A small walking robot has six identical spacers: four join the joint brackets in its legs, as described below, and two stand in its trunk. That makes sixty a year. Datum: the piece's centre, with x along the joint axes, y back, z up.

1. The bracket above, 26 mm wide in y, seats at z = 20. The one below, 30 mm wide, seats at z = −20. Each is held by two M3 screws at x = ±22, driven from the bracket's side.
2. The upper bracket has a hole and a slot for 3 mm pins at y = ±9.5; this part brings the pins.
3. The lower bracket brings two 3 mm pins of its own, at x = ±9.5.
4. A 44 × 56 mm circuit board is carried on the back, on four standoffs at x = ±18, z = ±14.
5. The joints put up to 7.5 N m about x through the part.
6. Every piece must fit any bracket without adjustment.

Forty millimetres between two flat seats, with a board on the back, is the shape of a stock tube laid on its side. A 60 mm length of 40 × 30 × 2 mm tube in 6063-T6 needs only sawing, drilling, reaming and one milled slot, and weighs about 40 g.

The screws arrive from outside, so their threads are clinch nuts inside the walls. They sit 8 mm from the open ends, where a tool reaches them. The 2 mm back wall takes clinched standoffs.

Under 7.5 N m the upper bracket tips about its edge, 13 mm from the screws, which then pull 7500/13 = 580 N on the middle of the top wall. With some 20 mm of wall helping at each screw, less its hole, and side walls too thin to hold its edges stiffly, that bends it to about 150 MPa. 6063-T6 may yield at 170 MPa, which leaves too little for a stumble. Before the part is made, the tube must change to 6061-T6, which yields at 240 MPa; its sizes stay.

The top has two tight reamed holes for pressed pins. The bottom has one free hole and one milled slot of 3.02 × 3.62 mm, so a small error in the pins' spacing doesn't stop assembly.

The model, in FreeCAD:

```python
"""Link tube. The web of thigh and shin, and the spine: 40 x 30 x 2 tube, with a joint board's standoffs in its back wall, and clinch nuts in top and bottom."""

import FreeCAD as App
import Part
from FreeCAD import Vector

CLINCH_HOLE = {3: 4.2, 4: 5.4}
STANDOFF_HOLE = 4.2
DOWEL_D = 3
DOWEL_AT = 9.5
DOWEL_TIGHT, DOWEL_FREE = DOWEL_D - 0.02, DOWEL_D + 0.02
DOWEL_PLAY = 0.3  # each way along the slot, in which a pin bears only sideways
LINK_BOLTS = 22  # two M3 on each base, this far from its middle
TUBE_L, TUBE_H, TUBE_B, TUBE_T = 60, 40, 30, 2
JOINT_HOLES = (14, 18)


def holes(d, *points):
    return Part.Compound([Part.Face(Part.Wire(Part.makeCircle(d / 2, Vector(x, y, 0)))) for x, y in points])


def dowel_seat(hole, slot):
    """For a pair of dowels: a reamed hole places the piece, and a milled slot that points at it clocks it, whatever their spacing."""
    r = DOWEL_FREE / 2
    middle = Vector(*slot)
    along = (middle - Vector(*hole)).normalize()
    side = Vector(-along.y, along.x, 0) * r
    a, b = middle - along * DOWEL_PLAY, middle + along * DOWEL_PLAY
    outline = Part.Wire([
        Part.LineSegment(a - side, b - side).toShape(),
        Part.Arc(b - side, b + along * r, b + side).toShape(),
        Part.LineSegment(b + side, a + side).toShape(),
        Part.Arc(a + side, a - along * r, a - side).toShape(),
    ])
    return Part.Compound([holes(DOWEL_FREE, hole), Part.Face(outline)])


def corners_of(half_x, half_y, x=0, y=0):
    return sorted({(x + i * half_x, y + j * half_y) for i in (-1, 1) for j in (-1, 1)})


TUBE_BOLTS, TUBE_TOP_DOWELS, TUBE_BOTTOM_DOWELS = corners_of(LINK_BOLTS, 0), corners_of(0, DOWEL_AT), corners_of(DOWEL_AT, 0)

part = Part.makeBox(TUBE_L, TUBE_B, TUBE_H, Vector(-TUBE_L / 2, -TUBE_B / 2, -TUBE_H / 2))
part = part.makeFillet(0.5, [e for e in part.Edges if abs(e.Length - TUBE_L) < 1e-6])
part = part.cut(Part.makeBox(TUBE_L, TUBE_B - 2 * TUBE_T, TUBE_H - 2 * TUBE_T,
                             Vector(-TUBE_L / 2, -TUBE_B / 2 + TUBE_T, -TUBE_H / 2 + TUBE_T)))
part = part.cut(holes(CLINCH_HOLE[3], *TUBE_BOLTS).translated(Vector(0, 0, -TUBE_H)).extrude(Vector(0, 0, 2 * TUBE_H)))
part = part.cut(holes(DOWEL_TIGHT, *TUBE_TOP_DOWELS).extrude(Vector(0, 0, TUBE_H)))
part = part.cut(dowel_seat(*TUBE_BOTTOM_DOWELS).extrude(Vector(0, 0, -TUBE_H)))
standoffs = holes(STANDOFF_HOLE, *corners_of(*JOINT_HOLES[::-1])).rotated(Vector(0, 0, 0), Vector(1, 0, 0), 90)
part = part.cut(standoffs.extrude(Vector(0, TUBE_B, 0)))

result = part
Part.show(result)
```
